Background: a hoist motor's pinion drives this gear, the first reduction of three. It turns with its shaft at 700 rpm while the motor runs at 3,000.

Requirements, with z measured from the shaft's shoulder, in mm:

1. Pinion: 14 teeth, module 1, profile shift +0.3, at z = -1 to 11, 37 from this axis.
2. Shaft seat: 14.03 in diameter, z = 0 to 21, where a bearing begins. Key 5 × 5 × 12, centred at z = 10. The gear must not creep along the seat.
3. A parallel shaft 42 away is 20 in diameter up to z = 11; from there it carries a pinion of 31.5.
4. Torque 4.2 N m in both directions; about 21 N m if the hook snags.
5. Grease for life. 4,000 gears a year.

3,000 to 700 rpm from 14 teeth means 60 teeth. The pinion's shift of +0.3 is answered with -0.3 here, which keeps the centres at 37 mm. The tip diameter is then 61.4 mm, and clears the 20 mm shaft by 1.3 mm.

The toothed rim is 10 mm wide. It can't go past z = 11, where the neighbouring pinion would hit it. But the key is 12 mm long, so a hub of 26 mm diameter carries the bore on to 18 mm. It leaves 3 mm to the bearing and 3.7 mm of steel over the keyway.

The bore is 14 mm, a press fit on the seat, so the gear needs no clip.

The blank is turned from 16MnCr5, broached and hobbed, then case-hardened and ground in the bore. A snag puts 21 / 0.030 = 700 N on the teeth, about 175 N/mm² at the root.

The part in CadQuery (millimetres):

```python
"""First gear. Its axis is z, with z = 0 in the plane of the hoist's chain: the shaft's shoulder, the brief's zero, lies at z = -68."""

from math import acos, cos, degrees, pi, radians, sin, tan
import cadquery as cq


def polar(radius, angle, centre=(0, 0)):
    return (centre[0] + radius * cos(radians(angle)), centre[1] + radius * sin(radians(angle)))


LEAD_IN = 0.5
STAGES = [(1, 14, 60, 0.3), (1.5, 18, 38, 0), (1.5, 19, 42, 0)]
BACKLASH = 0.05
PINION_X = [(-69, -57), (-83.5, -68), (-57, -37)]
GEAR_X = [(-68, -58), (-83, -69), (-56, -38)]
KEYS = {"first": (5, 12, 14, -58), "second": (5, 12, 16, -77), "third": (5, 16, 17, -45), "wheel": (5, 22, 16, 0), "brake": (4, 8, 12, 59.5)}  # DIN 6885: width, length, shaft, z of the key's middle
KEYWAY_R = 0.5
GEAR_HUB = (26, 8)


def turned(profile):
    """Revolves (radius, height) corners about Z."""
    return cq.Workplane("XZ").polyline(profile).close().revolve(360, (0, 0), (0, 1))


def gear_sizes(stage, wheel):
    """Module, teeth and profile shift of a stage's pinion or wheel."""
    return STAGES[stage][0], STAGES[stage][1 + wheel], STAGES[stage][3] * (-1 if wheel else 1)


def tip_d(stage, wheel):
    m, count, shift = gear_sizes(stage, wheel)
    return m * (count + 2 + 2 * shift)


def cut_teeth(body, stage, wheel):
    """Cuts involute teeth of 20 degrees, one of them on +x."""
    m, count, shift = gear_sizes(stage, wheel)
    alpha, pitch_r = radians(20), m * count / 2
    base, over, root = pitch_r * cos(alpha), tip_d(stage, wheel) / 2 + 0.2 * m, pitch_r - m * (1.25 - shift)
    at_base = (m * (pi / 2 + 2 * shift * tan(alpha)) - BACKLASH * m) / 2 / pitch_r + tan(alpha) - alpha
    low = max(base, root + 0.3 * m)
    flank = [(r, 180 / count - degrees(at_base - tan(acos(base / r)) + acos(base / r))) for r in (low + (over - low) * (k / 4) ** 1.5 for k in range(5))]
    floor = flank[0][1] - degrees(0.3 * m / root)
    start, end = (GEAR_X if wheel else PINION_X)[stage]

    def point(radius, angle):
        return cq.Vector(*polar(radius, angle), start)

    sides, corners = [], []
    for s in (-1, 1):
        side = cq.Edge.makeSpline([point(r, s * half) for r, half in flank])
        sides.append(side)
        corners.append(cq.Edge.makeTangentArc(side.startPoint(), side.tangentAt(0) * -1, point(root, s * floor)))
    bottom = cq.Edge.makeThreePointArc(*(point(root, s * floor) for s in (-1, 0, 1)))
    top = cq.Edge.makeThreePointArc(*(point(over, s * flank[-1][1]) for s in (-1, 0, 1)))
    outline = cq.Wire.assembleEdges([sides[0], corners[0], bottom, corners[1], sides[1], top])
    gap = cq.Solid.extrudeLinear(outline, [], cq.Vector(0, 0, end - start))
    gaps = cq.Workplane("XY").polarArray(0, 180 / count, 360, count).eachpoint(lambda loc: gap.moved(loc))
    return body.cut(gaps)


def key_floor(name):
    width, _, shaft, _ = KEYS[name]
    return shaft / 2 - (width + 1) / 2


def keyway(name, start, end):
    """A hub's keyway, from the axis out."""
    width, top = KEYS[name][0], key_floor(name) + KEYS[name][0] + 0.3
    return (
        cq.Workplane("XY", origin=(0, 0, start))
        .box(top, width, end - start, centered=(False, True, False))
        .edges("|Z and >X")
        .fillet(KEYWAY_R)
    )


def keyed_bore(body, name, start, end):
    r = KEYS[name][2] / 2
    bore = turned([(0, start), (r + LEAD_IN, start), (r, start + LEAD_IN), (r, end - LEAD_IN), (r + LEAD_IN, end), (0, end)])
    return body.cut(bore).cut(keyway(name, start, end))


def gear_rim(stage):
    """The start of a wheel's profile: its left face and chamfered rim."""
    r, (left, right) = tip_d(stage, True) / 2, GEAR_X[stage]
    return [(0, left), (r - LEAD_IN, left), (r, left + LEAD_IN), (r, right - LEAD_IN), (r - LEAD_IN, right)]


(left, right), r, nose = GEAR_X[0], GEAR_HUB[0] / 2, GEAR_X[0][1] + GEAR_HUB[1]
gear = (
    turned([*gear_rim(0), (r, right), (r, nose - LEAD_IN), (r - LEAD_IN, nose), (0, nose)])
    .edges("%CIRCLE")
    .edges(cq.selectors.RadiusNthSelector(1))
    .edges("<Z")
    .fillet(1.5)
)
gear = keyed_bore(gear, "first", left, nose)
gear = cut_teeth(gear, 0, True)

result = gear
```
